Top cover for a palm-sized toy with six rotors; 200,000 a year. Datum: floor under the rotor circle's centre, nose −y, mm.
- Board: z 11.2–12.2. Edge: radius 5.4 round motors, arms 5.4–7.2 wide, nose tip y −19.7, tail 14.4 wide at y 8, 8 at y 21.5. 2.8 holes on the screw axes.
- Motors: 6 diameter, tops z 15.9, 67 circle, every 60° from +x. Left arms head −65°, 18°, 73°; right mirrored. Two 0.5 leads from each motor loop over the board, to 6.5 inboard of its axis and up to z 14.
- Propellers: 3.8 hubs down to z 16.5, blades above z 19.2.
- Bottom cover: 1.2 x 4 screws from 0.9 thick seats at z 9.9, 9 inboard of each motor, and z 9.6 at (±11.2, ±8.4). Over each seat a 2.8 socket, open to the board. Loop at each arm's tip: 5.5 from the motor axis, window 4.8 wide, top z 13.1.
- Jack: 4 wide, 2.9 high, y 14.2–21.3. Lamps at (±3.3, −15.9). Wire aerial at x 2, y −15.4 to 12.6, up to z 16.9.

A finger presses the middle with 20 N.

One moulding has to cover the board, keep six motors down and take ten screws. At this volume I mould it in ABS, parted flat at the rim, with walls of about 1 mm and 0.5 to 1° of draft. The pilots, the bosses round them and the barbs' sides have 0.5°: straight, they would drag on the steel as the mould opens, and each pilot would grip its core pin over the full 3.5 mm.

- Canopy: arched, its crown at z 18.8, below the level of the blades. The 20 N on it is to be tested.
- Collars: a 0.9 mm lip stands 0.1 mm above each can. Its 4.7 mm hole clears the 3.8 mm hub.
- Spigots: 2.5 mm across, through the board's 2.8 mm holes, so they also locate it. Each has a 0.9 mm pilot hole and takes 3 mm of screw. Domes keep the arm pilots, which end at z 14.4, from breaking through covers 14.3 high.
- Barbs: 3.2 mm wide, reaching 0.3 mm under each loop. They are widest at the rim, so the mould needs no slide. Their 60° upper face lets the cover come off again.
- Openings: a window with 0.15 mm over the jack, and two small eyes for the lamps.

The part in CadQuery (millimetres):

```python
"""Upper shell."""

import math
import cadquery as cq

ROTOR_CIRCLE = 67
FRONT_ARM, SIDE_ARM, REAR_ARM = (-60, -65), (0, 18), (60, 73)  # left side: bearing of the axis, heading of the arm
BOARD_Z, BOARD_T = 11.2, 1
BOARD_TOP = BOARD_Z + BOARD_T
WALL = 0.9
DRAFT, SPIGOT_DRAFT, SMALL_DRAFT = 1, 0.6, 0.5  # the last for pilots, their bosses and the barbs' sides
REACH = 0.5  # how far a shell's hollow runs on past its openings
ARM_NECK, ARM_ROOT = (9, 2.7), (31, 3.6)
ARM_END = 6
FORK_R = {"nose": 2.5, "front": 2, "side": 0.7, "tail": 1}
WEB_FRONT, WEB_REAR = (-15.1, -17), 10.6  # where the web between the two fans of arms ends
UPPER_ARM = [(0, 0), (0.2, 0.7), (0.6, 1.4), (1.3, 1.9), (2.3, 2.1)]
UPPER_ARM_ROOM = [(0.9, -0.4), (1.3, 0.55), (2.1, 1.1)]
POD_R = 5.4
UPPER_POD = [(0, POD_R, 9.2, 2.6), (1.6, 5.1, 8.3, 2.5), (3.15, 4.4, 7.2, 2.3), (3.4, 4.15, 6.9, 2.15)]
UPPER_POD_ROOM = [(-REACH, 4.5, 7.6, 2.2), (1.3, 4.2, 7.2, 1.85), (2.3, 3.7, 6.6, 1.6)]
POD_CORNER = 0.5
COLLAR_D, COLLAR_TOP, COLLAR_HOLE, COLLAR_EDGE = 8.1, 16.9, 4.7, 0.45
COLLAR_SEAT_D = 6.25
MOTOR_PLAY = 0.1  # under the collar's lip
LOOP_R = 5.5
LOOP_TOP = 14.3
LOOP_WINDOW_TOP = 13.1
BARB_W, BARB_CATCH = 3.2, 0.3
BARB_PLAY, BARB_RAMP = 0.05, 60  # under the bar; the slope of its top lets the shell be pulled off again
CANOPY = [
    (-19.7, 0.8, (0.75, 0.15), (0.65, 0.3), (0.5, 0.4), (0.35, 0.45), 0.5),
    (-19.1, 1.9, (1.7, 0.4), (1.35, 0.7), (0.95, 0.9), (0.6, 1.15), 1.25),
    (-17.9, 3.4, (3.1, 0.7), (2.5, 1.3), (1.7, 1.6), (1.1, 2.15), 2.35),
    (-16.3, 5.3, (4.8, 1.2), (3.9, 2.1), (2.8, 2.45), (2, 3.1), 3.5),
    (-14.3, 6.6, (6.05, 1.6), (5.1, 2.8), (3.9, 3.2), (3.1, 3.95), 4.7),
    (-11.5, 7.4, (6.8, 1.9), (5.9, 3.3), (4.8, 3.8), (3.9, 4.7), 5.8),
    (-8, 7.8, (7.2, 2), (6.3, 3.5), (5.2, 4.2), (4.3, 5.2), 6.4),
    (-4, 8, (7.4, 2), (6.4, 3.5), (5.4, 4.35), (4.5, 5.45), 6.6),
    (0, 8, (7.4, 1.9), (6.4, 3.4), (5.4, 4.35), (4.5, 5.5), 6.6),
    (4, 7.8, (7.2, 1.8), (6.2, 3.2), (5.2, 4.3), (4.3, 5.45), 6.35),
    (8, 7.3, (6.8, 1.6), (5.9, 3), (4.9, 4.1), (4.1, 5.25), 5.95),
    (11.5, 6.7, (6.3, 1.5), (5.5, 2.8), (4.6, 3.9), (3.8, 4.95), 5.5),
    (15, 6.1, (5.8, 1.4), (5.1, 2.6), (4.2, 3.7), (3.4, 4.65), 5.05),
    (18, 5.4, (5.15, 1.3), (4.6, 2.5), (3.9, 3.45), (3.1, 4.2), 4.6),
    (20.2, 4.4, (4.25, 1.2), (3.95, 2.3), (3.5, 3.2), (2.7, 3.85), 4.2),
    (21.5, 3.4, (3.35, 1.1), (3.2, 2.1), (3, 2.9), (2.4, 3.6), 3.95),
]
HOOD = [(y, 3, (2.97, 1.2), (2.93, 2.4), (2.9, 3.4), (2.87, 4.3), 4.6) for y in (17, CANOPY[-1][0])]  # level band over the jack
FLUTE_R = 1  # a shallow flute runs along each cheek: y, x and height of the centre of its round
FLUTE = [(-17, 4.9, 1.75), (-15, 5.5, 3.05), (-12.5, 6.1, 3.85), (-9, 6.55, 4.2), (-5, 6.7, 4.3), (-1, 6.8, 4.15), (3, 6.95, 4.1)]
CANOPY_BLEND = 1  # into the arms
CANOPY_WALL = 0.95
NOSE_FROM = -12
RAKE_FROM, RAKE = 14, 2.2  # the tail leans forward by RAKE degrees for each mm behind RAKE_FROM
EYE_AT, EYE_R = (3.3, -15.9), 0.85  # radius at the rim; the eyes are open, and the charge lamps shine through them
NOSE_RIM = [(0, -20.3, 2.2), (7.5, -14.5, 0)]  # the board's edge under the canopy: x, y, radius
SCREW_L = 4
ARM_SCREW_FROM_MOTOR = 9
CAGE_SCREW = (11.2, 8.4)
ARM_SEAT_Z, CAGE_SEAT_Z = 9.9, 9.6
PILOT_D, TIP_ROOM = 0.9, 0.5
SPIGOT_D = 2.5
SPIGOT_GAP = 0.1
UPPER_BOSS_D = 4.1
DOME, PIP = (1.55, 15), (0.8, 14.55)  # swellings over the screws: radius of the ball, top
MOTOR_TOP = 15.9
JACK_W = 4
JACK_H = 2.9
JACK_Y = (14.2, 21.3)
JACK_PLAY = 0.15
ROTORS = [
    ("front left", *FRONT_ARM, 1, 35),
    ("left", *SIDE_ARM, -1, 92),
    ("rear left", *REAR_ARM, 1, -30),
    ("rear right", 180 - REAR_ARM[0], 180 - REAR_ARM[1], -1, 24),
    ("right", 180 - SIDE_ARM[0], 180 - SIDE_ARM[1], 1, 81),
    ("front right", 180 - FRONT_ARM[0], 180 - FRONT_ARM[1], -1, -39),
]


def pod_place(bearing, heading):
    """A pod's frame on the floor: x points outward along its arm."""
    r, turn = ROTOR_CIRCLE / 2, math.radians(bearing)
    return cq.Location(cq.Vector(r * math.cos(turn), r * math.sin(turn), 0), cq.Vector(0, 0, 1), heading)


def spot(place, x, y, z=0):
    return cq.Vector(*(place * cq.Location(cq.Vector(x, y, z))).toTuple()[0])


PODS = [pod_place(bearing, heading) for _, bearing, heading, _, _ in ROTORS]
ARM_SCREWS = [spot(pod, -ARM_SCREW_FROM_MOTOR, 0, ARM_SEAT_Z) for pod in PODS]
CAGE_SCREWS = [cq.Vector(i * CAGE_SCREW[0], j * CAGE_SCREW[1], CAGE_SEAT_Z) for i in (1, -1) for j in (1, -1)]
SCREWS = CAGE_SCREWS + ARM_SCREWS


def rounded_outline(corners, z=0):
    """The edges of a closed outline through corners (x, y, radius), each rounded to its own radius."""
    points = [cq.Vector(x, y, z) for x, y, _ in corners]
    turns = []
    for k, (point, (_, _, r)) in enumerate(zip(points, corners)):
        back, on = (points[k - 1] - point).normalized(), (points[(k + 1) % len(points)] - point).normalized()
        half = math.acos(back.dot(on)) / 2
        middle = point + (back + on).normalized() * (r / math.sin(half) - r) if r else None
        turns.append((point + back * (r / math.tan(half)), middle, point + on * (r / math.tan(half))))
    edges = []
    for (start, middle, end), following in zip(turns, turns[1:] + turns[:1]):
        if middle is not None:
            edges.append(cq.Edge.makeThreePointArc(start, middle, end))
        edges.append(cq.Edge.makeLine(end, following[0]))
    return edges


def both_sides(corners):
    """The corners of the left half, followed by their mirror images."""
    return corners + [(-x, y, r) for x, y, r in reversed(corners) if abs(x) > 1e-6]


def crossing(first, second):
    (a, b), (c, d) = first, second
    return a + (b - a) * ((c - a).cross(d - c).z / (b - a).cross(d - c).z)


def star_outline(inset=0, z=0):
    """The six arms and the web between them, drawn in by inset."""
    def flank(arm, side):
        return [spot(pod_place(*arm), -s, side * (half - inset)) for s, half in (ARM_NECK, ARM_ROOT)]

    def tip(arm, side):
        return crossing(flank(arm, side), [spot(pod_place(*arm), -ARM_END, y) for y in (0, 1)])

    front_web = [cq.Vector(0, WEB_FRONT[1] + inset, 0), cq.Vector(NOSE_RIM[1][0], WEB_FRONT[0] + inset, 0)]
    rear_web = [cq.Vector(x, WEB_REAR - inset, 0) for x in (0, 1)]
    corners, before = [(front_web[0], 0)], front_web
    for arm, fork in ((FRONT_ARM, "nose"), (SIDE_ARM, "front"), (REAR_ARM, "side")):
        corners += [(crossing(before, flank(arm, -1)), FORK_R[fork] + inset), (tip(arm, -1), 0), (tip(arm, 1), 0)]
        before = flank(arm, 1)
    corners.append((crossing(before, rear_web), FORK_R["tail"] + inset))
    return cq.Wire.assembleEdges(rounded_outline(both_sides([(p.x, p.y, r) for p, r in corners]), z))


def teardrop(r, length, half, z=0):
    """A pod's contour: round outboard, tapering to a flat toward its arm."""
    touch = math.atan2(half, -length) - math.acos(r / math.hypot(length, half))
    x, y = r * math.cos(touch), r * math.sin(touch)
    *taper_edges, chord = rounded_outline([(x, y, 0), (-length, half, POD_CORNER), (-length, -half, POD_CORNER), (x, -y, 0)], z)
    arc = cq.Edge.makeThreePointArc(cq.Vector(x, -y, z), cq.Vector(r, 0, z), cq.Vector(x, y, z))
    return cq.Wire.assembleEdges(taper_edges + [arc])


def hull_section(row, wall=0):
    """A cross-section of the canopy or its hood: two flanks and an arched crown. With wall, that of the hollow."""
    y, half, *points, crown = row
    rake = math.tan(math.radians(RAKE * max(y - RAKE_FROM, 0)))
    flank = [(half, 0), *points]
    if wall:
        y += wall * min(max((NOSE_FROM - y) / 6, 0), 0.7)  # keeps the wall where the nose slopes
        line = [cq.Vector(px, pz, 0) for px, pz in (*flank, (0, crown))]
        along = [(b - a).normalized() for a, b in zip(line, line[2:])]
        inward = [cq.Vector(-v.y, v.x, 0) for v in along]
        inward[-1] = cq.Vector(-0.5, -0.95, 0)
        moved = [p + way * wall for p, way in zip(line[1:], inward)]
        flank = [(half - wall, -wall / 3), *[(p.x, p.y) for p in moved]]

    def at(x, height):
        return cq.Vector(x, y - rake * height, BOARD_TOP + height)

    left, right = ([at(way * x, height) for x, height in flank] for way in (1, -1))
    steps = [k / (len(flank) - 1) for k in range(len(flank))]
    return cq.Wire.assembleEdges([
        cq.Edge.makeSpline(left, parameters=steps),
        cq.Edge.makeThreePointArc(left[-1], at(0, crown - 1.05 * wall), right[-1]),
        cq.Edge.makeSpline(right[::-1], parameters=steps),
        cq.Edge.makeLine(right[0], left[0]),
    ])


def arms(contours):
    return cq.Solid.makeLoft([star_outline(inset, BOARD_TOP + height) for inset, height in contours])


def pod_body(contours):
    return cq.Solid.makeLoft([teardrop(*sizes, BOARD_TOP + height) for height, *sizes in contours])


def hull(rows, wall=0):
    return cq.Solid.makeLoft([hull_section(row, wall) for row in rows])


def pin(d, z0, z1, draft=DRAFT):
    """A round feature on the z axis, d across at z0, that narrows toward z1."""
    lean = abs(z1 - z0) * math.tan(math.radians(draft))
    return cq.Solid.makeCone(d / 2, d / 2 - lean, abs(z1 - z0), cq.Vector(0, 0, z0), cq.Vector(0, 0, z1 - z0))


def upper_pod():
    collar = cq.Workplane(obj=pin(COLLAR_D, BOARD_TOP + UPPER_POD[1][0], COLLAR_TOP)).edges(">Z").fillet(COLLAR_EDGE)
    # the barb under the loop's bar
    tip, under, fall = LOOP_R + BARB_CATCH, LOOP_WINDOW_TOP - BARB_PLAY, BARB_CATCH * math.tan(math.radians(BARB_RAMP))
    sides = (  # its sides lean in toward the top
        cq.Workplane("XY", origin=(POD_R, 0, BOARD_TOP - REACH))
        .rect(POD_R, BARB_W)
        .extrude(LOOP_TOP - BOARD_TOP + REACH, taper=SMALL_DRAFT)
    )
    barb = (
        cq.Workplane("XZ")
        .polyline([(0, BOARD_TOP), (tip + 0.01, BOARD_TOP), (tip, under - fall), (LOOP_R - 2 * BARB_CATCH, under + 2 * fall), (0, under + 2 * fall)])
        .close()
        .revolve(360, (0, 0, 0), (0, 1, 0))
        .intersect(sides)
    )
    return cq.Workplane(obj=pod_body(UPPER_POD)).union(collar).union(barb)


def upper_skin():
    """The upper shell's outside, as one solid standing on the board."""
    canopy, star = hull(CANOPY), arms(UPPER_ARM)

    def where_they_meet(edge):
        middle = edge.positionAt(0.5)
        if middle.z <= BOARD_TOP + 0.1:
            return False
        point = cq.Vertex.makeVertex(*middle.toTuple())
        return point.distance(canopy) < 0.01 and point.distance(star) < 0.01

    skin = cq.Workplane(obj=canopy).union(star)
    skin = skin.edges().filter(where_they_meet).fillet(CANOPY_BLEND)
    skin = skin.union(hull(HOOD))
    for way in (1, -1):
        rounds = [
            cq.Workplane(cq.Plane((way * x, y, BOARD_TOP + height), (way, 0, 0), (0, way, 0))).circle(FLUTE_R).val()
            for y, x, height in FLUTE
        ]
        skin = skin.cut(cq.Solid.makeLoft(rounds))
    pod = upper_pod().val()
    for place in PODS:
        skin = skin.union(pod.moved(place))
    for (r, top), screws in ((DOME, ARM_SCREWS), (PIP, CAGE_SCREWS)):
        skin = skin.union(cq.Workplane("XY").pushPoints([(s.x, s.y, top - r) for s in screws]).sphere(r))
    return skin


def spigot_end(screw):
    return screw.z + WALL + SPIGOT_GAP


def upper_hollow():
    """The room under the upper shell, with the openings that lead out of it"""
    room = cq.Workplane(obj=hull(CANOPY[2:-1], CANOPY_WALL)).union(arms(UPPER_ARM_ROOM))
    pod_room = (
        cq.Workplane(obj=pod_body(UPPER_POD_ROOM))
        .union(pin(COLLAR_SEAT_D, BOARD_TOP + 1, MOTOR_TOP + MOTOR_PLAY, 0.5))
        .union(pin(COLLAR_HOLE, MOTOR_TOP, COLLAR_TOP + REACH))
        .val()
    )
    for place in PODS:
        room = room.union(pod_room.moved(place))
    # window for the jack
    half, height = (JACK_W + 2 * JACK_PLAY + 0.15) / 2, REACH + JACK_H + JACK_PLAY
    half_top = half - height * math.tan(math.radians(DRAFT))
    window = (
        cq.Workplane("XZ", origin=(0, JACK_Y[1] + 2 * REACH, BOARD_TOP - REACH))
        .polyline([(-half, 0), (half, 0), (half_top, height), (-half_top, height)])
        .close()
        .extrude(JACK_Y[1] - JACK_Y[0] + 3 * REACH)
    )
    eyes = (  # drawn with x toward the tail, where each has a corner
        cq.Workplane(cq.Plane((0, 0, BOARD_TOP - REACH), (0, 1, 0), (0, 0, 1)))
        .pushPoints([(EYE_AT[1], way * EYE_AT[0]) for way in (1, -1)])
        .polygon(3, 2 * EYE_R)
        .extrude(CANOPY[4][-1], taper=DRAFT)
    )
    room = room.union(window).union(eyes)
    for s in SCREWS:  # the bosses narrow toward the board
        room = room.cut(pin(UPPER_BOSS_D, COLLAR_TOP, BOARD_Z, SMALL_DRAFT).translate(cq.Vector(s.x, s.y, 0)))
    return room


def upper_spigot(screw):
    """One of ten spigots that locate the board and the lower shell, and take the screws"""
    spigot = cq.Workplane(obj=pin(SPIGOT_D, BOARD_TOP, spigot_end(screw), SPIGOT_DRAFT))
    return spigot.edges("<Z").chamfer(0.2).translate((screw.x, screw.y, 0))


def pilot_hole(screw):
    """Widest at the mouth; PILOT_D holds half way up."""
    hole = pin(PILOT_D + 0.03, spigot_end(screw), screw.z + SCREW_L + TIP_ROOM, SMALL_DRAFT)
    return hole.translate(cq.Vector(screw.x, screw.y, 0))


def make_upper_shell():
    shell = upper_skin().cut(upper_hollow())
    for s in SCREWS:
        shell = shell.union(upper_spigot(s))
    for s in SCREWS:
        shell = shell.cut(pilot_hole(s))
    return shell


result = make_upper_shell()
```
